This cross frame stands 112 mm behind the nose of a survey drone and stops two battery packs from sliding forward. The packs weigh 5 kg together; allow 5 g, or 245 N.

Heights are from the shell's parting plane, widths from the centreline.
- The front pack is 126 mm wide, with its upright edges rounded to a 10 mm radius, and reaches from −25.5 to +50.5.
- Two lengthwise keels, 3 mm thick, run at ±66. Their upper halves are slotted down to height 0 at this station, and the frame comes down from above.
- Inside, the shell is about 68 mm high above the plane, 32 mm deep below it and 106 mm to each side.
- A 25 mm reinforcing tape is centred on the shell's side seams and must stay clear.
- Outside the keels pass two 6.5 mm cables on one side, two 5 mm hoses and a 2 mm lead on the other, and cooling air on both.

Yearly need: 200.

A flat frame with crossed slots suits laser-cut plywood, 3 mm thick like the keels. Slots 3.3 mm wide run from height 0 down to the lower edge and interlock with the keels' upper slots, so the frame stands square while the epoxy sets.

The pack doesn't need a full wall. A central opening 76 mm wide and 64 mm high saves weight. Between its rounded edges the pack still bears on 15 mm at each side, and that contact starts 28 mm from the keel's centre, so the 245 N reaches the keels over a short lever.

Outside each keel is a 22 mm square opening with rounded corners. Two 6.5 mm cables fit side by side in it, or both hoses and the lead. Only a narrow strip of wood remains beyond it. The frame's sides stop where the shell is still 13.5 mm deep below the plane, which keeps them off the 12.5 mm half-width of the tape.

CAD program (FreeCAD, mm):

```python
"""Nose bulkhead. The packs' front stop; air, leads and hoses pass outside the keels. Drawn lying flat: x runs across from the centreline, y up from the parting plane."""

import math
import FreeCAD as App
import Part
from FreeCAD import Vector

DATUM = 190  # the shell's parting plane above the floor
SHELL_WALL = 1.1  # fuselage, hatches and sills
BOND = 0.08
PLY = 3  # frames, ribs and spars
SEAT_GAP = 0.15  # epoxy each side of what is bonded into a cut or sintered seat
PLY_SLOT = PLY + 2 * SEAT_GAP
TAPE_W = 25
BLUNT = 0.3  # rounding of the trailing edges
BODY_ROWS = [(0, 0, 0), (60, 76, 52), (160, 113, 77), (300, 145, 90), (460, 156, 94), (620, 134, 87), (800, 105, 73), (960, 87, 59), (1120, 67, 47), (1270, 37, 31)]
BELLY_ROWS = [(0, 0.48), (400, 0.5), (700, 0.55), (1000, 0.75), (1270, 0.95)]  # depth of the belly over the crown
FLARE = 115  # size of the blend from body to wing
STRAKE, FILLET = 0.11, 0.2  # how tightly it curves at the leading and the trailing edge
ROOT_X = 240  # wing root seam
KEEL_X = 66
NOSE_FRAME_Y = 112
STUB_RIB_X = ROOT_X - 2.2


def cos(angle):
    return math.cos(math.radians(angle))


def tan(angle):
    return math.tan(math.radians(angle))


def faired(rows):
    """A smooth curve through (station, value) rows, straight beyond them."""
    xs, vs = zip(*rows)
    rates = [(b - a) / (q - p) for (p, a), (q, b) in zip(rows, rows[1:])]
    slopes = [(r * (c - b) + s * (b - a)) / (c - a) for r, s, a, b, c in zip(rates, rates[1:], xs, xs[1:], xs[2:])]
    slopes = [1.5 * rates[0] - slopes[0] / 2, *slopes, 1.5 * rates[-1] - slopes[-1] / 2]

    def value(x):
        k = sum(station <= x for station in xs) - 1
        if not 0 <= k < len(rates):
            k = max(k, 0)
            return vs[k] + slopes[k] * (x - xs[k])
        h = xs[k + 1] - xs[k]
        t = (x - xs[k]) / h
        return (1 - t) ** 2 * ((1 + 2 * t) * vs[k] + t * h * slopes[k]) + t * t * ((3 - 2 * t) * vs[k + 1] + (t - 1) * h * slopes[k + 1])

    return value


def aerofoil(y, front, rear, rise):
    """The NACA four-digit thickness law, rise x chord high."""
    chord, ahead, behind = rear - front, max(front - y, 0), max(y - rear, 0)
    s = min(max((y - front) / chord, 0), 1)
    high = rise * chord * (2.969 * s ** 0.5 - 1.26 * s - 3.516 * s ** 2 + 2.843 * s ** 3 - 1.036 * s ** 4)
    return high ** 2 + BLUNT * chord * s * (1 - s) - ((2.969 * rise) ** 2 * chord + BLUNT + STRAKE * ahead) * ahead - (BLUNT + FILLET * behind) * behind


class Panel:
    """A straight-tapered flying surface in its own frame: x out from the root, y aft, z up from the chord plane."""

    def __init__(self, front, rear, front_sweep, rear_sweep, rise, under):
        self.front = front  # leading edge at the root
        self.rear = rear  # trailing edge at the root
        self.front_sweep = front_sweep
        self.rear_sweep = rear_sweep
        self.rise = rise  # upper surface over the chord
        self.under = under  # lower surface over the upper

    def edges(self, x):
        return self.front + x * tan(self.front_sweep), self.rear + x * tan(self.rear_sweep)

    def __call__(self, x, y, side):
        return aerofoil(y, *self.edges(x), self.rise) * (1 if side > 0 else self.under ** 2)


WING = Panel(280, 677, 19.5, 7, 0.08, 0.5)
crown = faired([(y, top ** 2) for y, _, top in BODY_ROWS])
slimness = faired([(y, top / half if half else BODY_ROWS[1][2] / BODY_ROWS[1][1]) for y, half, top in BODY_ROWS])
belly = faired(BELLY_ROWS)


def fuselage(x, y, side):
    """An elliptical body that flares into the wing roots."""
    body, wing = crown(y) - (slimness(y) * x) ** 2, WING(abs(x) - ROOT_X, y, 1)
    both = max(body, wing) + max(1 - abs(body - wing) / FLARE ** 2, 0) ** 3 * FLARE ** 2 / 6
    return both if side > 0 else both * (WING.under + (belly(y) - WING.under) * (1 - (x / ROOT_X) ** 2) ** 2) ** 2


def normal(form, x, y, side):
    here, step = form(x, y, side), 0.01
    way = ((here - form(x + step, y, side)) / step, (here - form(x, y + step, side)) / step, side * 2 * math.sqrt(max(here, 0)))
    return [k / math.hypot(*way) for k in way]


def height(form, x, y, side, depth=0.0):
    """Distance from the parting to the surface that lies depth under the outside."""
    u = v = 0.0
    for _ in range(8 if depth else 0):
        nx, ny, _ = normal(form, x + u, y + v, side)
        u, v = depth * nx, depth * ny
    square = form(x + u, y + v, side)
    return math.sqrt(square) - math.sqrt(max(depth ** 2 - u * u - v * v, 0)) if square > 0 else -1.0


def last(holds, start, end):
    """How far from start toward end a condition holds."""
    if holds(end):
        return end
    for _ in range(26):
        middle = (start + end) / 2
        start, end = (middle, end) if holds(middle) else (start, middle)
    return start


def spread(start, end, count):
    return [start + (end - start) * (1 - cos(180 * k / count)) / 2 for k in range(count + 1)]


def spline(points):
    curve = Part.BSplineCurve()
    curve.interpolate(Points=points, Parameters=[float(k) for k in range(len(points))])
    return curve.toShape()


def closed(first, second):
    """Two rows of points that run the same way, as curves joined at both ends."""
    return Part.Wire([spline(first), Part.makeLine(first[-1], second[-1]), spline(second), Part.makeLine(second[0], first[0])])


def room(form, y, s, side, depth, thick):
    """Free height at s along a plate that stands across the fuselage at y."""
    return min(height(form, s, y + t, side, depth) for t in (-thick / 2, thick / 2))


def profile(form, y, start, end, depth=SHELL_WALL + BOND, thick=PLY, land=2, count=24):
    """The outline of a plate that fills the room from start to end and stops where only land is left."""
    ends = [last(lambda s: room(form, y, s, -1, depth, thick) > land, (start + end) / 2, far) for far in (start, end)]
    return closed(*([Vector(s, side * room(form, y, s, side, depth, thick), 0) for s in spread(*ends, count)] for side in (1, -1)))


def bulkhead(y, openings=(), keels=(KEEL_X, 0), land=TAPE_W / 2 + 1, thick=PLY):
    """A frame across the fuselage that drops over two keels (x, height of the lap) and clears the seams' tape; openings are x, z, width and height."""
    outline = Part.Face(profile(fuselage, y, PLY / 2 - STUB_RIB_X, STUB_RIB_X - PLY / 2, land=land, count=36))
    plate = outline.extrude(Vector(0, 0, thick / 2)).fuse(outline.extrude(Vector(0, 0, -thick / 2))).removeSplitter()
    cutters = []
    for x in (keels[0], -keels[0]):
        cutters.append(Part.makeBox(PLY_SLOT, DATUM, 2 * thick, Vector(x - PLY_SLOT / 2, keels[1] - DATUM, -thick)))
    for x, z, wide, high in openings:
        for centre in {x, -x}:
            opening = Part.makeBox(wide, high, 2 * thick, Vector(centre - wide / 2, z - high / 2, -thick))
            corners = [e for e in opening.Edges if e.BoundBox.ZLength > thick]
            cutters.append(opening.makeFillet(min(wide, high, 18) / 2 - 1, corners))
    return plate.cut(cutters)


result = bulkhead(NOSE_FRAME_Y, [(0, 16, 76, 64), (80, 13, 22, 22)])
Part.show(result)
```
